Needed: an edging for the front and rear ends of a shed's ribbed roof, 2 a shed and 40,000 a year. It hides thin sheet edges at about head height and takes a glued name plate of 40 x 17 mm on its face.

Datum: the roof's centre line, the plane of its frame, and the roof's outer end.

- The crests' tops are 10.3 mm above the frame plane, 60 wide, at 100 mm pitch from the centre. The sheets stop 9 short of the outer end, and rain runs out there. The roof falls 4.3° towards the front.
- M4 bolts with nuts pass through the crests at ±109 and ±520, 17 in from the end.
- Side trims start at ±684, and caps cover the corners.
- Door leaves swing 42 below the frame plane.
- The load is wind only, 250 Pa. Sun, rain and frost.

A thin edge at head height wants a smooth, stiff cover. I roll a channel from 0.6 mm galvanised strip and paint it.

The top leg, 24 mm wide, lies on the crests and takes four bolts through 5.5 mm holes. The face is 32 mm high: it covers the sheet's edge, leaves room for the name plate, and ends 21 mm below the frame plane, so the leaves pass under it. An 8 mm lip turned inward stiffens the lower edge and keeps a raw edge away from hands.

The length is 1,366 mm, which leaves 1 mm to the side trim at each end. Wind on the face is only about 11 N in all, so four bolts are ample.

One compromise: the lip lies under the drain gap. Rain lands on it and spills over its inner edge, and a film less than 1 mm deep stays behind, so the paint there must be sound.

CAD program (CadQuery, mm):

```python
"""End trim.

x runs inward from the roof's outer end, y up, and z across the roof from its centre line.
y = 0 is the trim's top, 10.9 above the frame plane.
"""

import cadquery as cq

TRIM = 0.6  # the strip's thickness
CLEAR = 5.5
ROOF_U, ROOF_GAP = 708, 2  # outside the trims; from there to the sheets' edges
ROOF_LAP_U = (94, 128)
TRIM_W, TRIM_H, TRIM_LIP, TRIM_BOLT = 24, 32, 8, 17
TRIM_BOLT_U = 520
SIDES = (-1, 1)
STITCH_U = ROOF_LAP_U[0] + TRIM_BOLT - ROOF_GAP
BEND = 2 * TRIM  # outside the bends; the inner radius is the thickness

# A length of strip, formed to a section
trim = (
    cq.Workplane("XY")
    .moveTo(TRIM_W, 0)
    .lineTo(BEND, 0)
    .tangentArcPoint((0, -BEND), relative=False)
    .lineTo(0, -TRIM_H + BEND)
    .tangentArcPoint((BEND, -TRIM_H), relative=False)
    .lineTo(TRIM_LIP, -TRIM_H)
    .lineTo(TRIM_LIP, -TRIM_H + TRIM)
    .lineTo(BEND, -TRIM_H + TRIM)
    .tangentArcPoint((TRIM, -TRIM_H + BEND), relative=False)
    .lineTo(TRIM, -BEND)
    .tangentArcPoint((BEND, -TRIM), relative=False)
    .lineTo(TRIM_W, -TRIM)
    .close()
    .extrude(ROOF_U - TRIM_W - 1, both=True)
)

# Holes under a pattern of fasteners
holes = (
    cq.Workplane("XZ")
    .pushPoints([(TRIM_BOLT, s * u) for u in (STITCH_U, TRIM_BOLT_U) for s in SIDES])
    .circle(CLEAR / 2)
    .extrude(4, both=True)
)

result = trim.cut(holes)
```
